The roof of an extraction hood is a flat 1 mm steel sheet, about 1700 mm wide, with a 400 mm fan hole. The fan weighs 4 kg and turns at 1380 rpm. Two stiffeners, one on each side of it, are to keep the sheet from drumming.

- They go against the roof's underside.
- The fan's centre is 299 mm in front of the hood's back panel. Its mounting cross reaches 230 mm to each side of that centre.
- A sloping wall limits the length: 30 mm below the roof there are 558 mm between it and the back panel.
- A cable crosses 47 mm below the roof.
- The air is damp and carries glue mist, so closed pockets are unwelcome.
- 300 a year, with one design for both sides.

At 1380 rpm the fan shakes the roof 23 times a second, and a flat 1 mm sheet has almost no stiffness against that. Depth is what helps, so the rib is a channel: 30 mm high, with two 18 mm flanges, folded from 1 mm DC01 after laser cutting.

Its second moment is about 28³ / 12 + 2 × 18 × 14.5² = 9400 mm⁴, where a flat strip of the same width has 1.5. The upper flange gives the welds a seat on the roof. The open side lets mist and coating powder in and out.

At 548 mm long, it runs from the back panel past the fan and stops short of the sloping wall. The section has no hand: turned end for end, it serves the other side. Whether the roof stays quiet at 23 Hz is to be tested.

The model, in build123d:

```python
"""Roof rib. Two of them keep the roof from drumming at the fan's 23 turns a second"""

from build123d import *

SKIN = 1.0
BEND_R = 2
RIB_FLANGE = 18
ROOF_RIB_L = 548
ROOF_RIB_H = 30


def folded(points, t, plane, radii=None):
    """The section of a bent sheet: one face runs through the points, and the metal lies on its left."""
    face = [Vector(*p) for p in points]
    ways = [(b - a).normalized() for a, b in zip(face, face[1:])]
    lefts = [Vector(-w.Y, w.X) for w in ways]
    back = [p + (a + b) * (t / (1 + a.dot(b))) for p, a, b in zip(face, lefts[:1] + lefts, lefts + lefts[-1:])]
    with BuildSketch(plane) as sketch:
        Polygon(*face, *back[::-1], align=None)
        for k in range(1, len(face) - 1):
            r = radii[k - 1] if radii else BEND_R
            outer, inner = (face[k], back[k]) if ways[k - 1].cross(ways[k]).Z > 0 else (back[k], face[k])
            fillet(sketch.vertices().sort_by_distance(inner)[0], r)
            fillet(sketch.vertices().sort_by_distance(outer)[0], r + t)
    return sketch.sketch


def rib_section(high):
    return folded([(RIB_FLANGE, high), (0, high), (0, 0), (RIB_FLANGE, 0)], SKIN, Plane.XZ)


with BuildPart() as rib:
    extrude(rib_section(ROOF_RIB_H), ROOF_RIB_L / 2, both=True)

result = rib.part
```
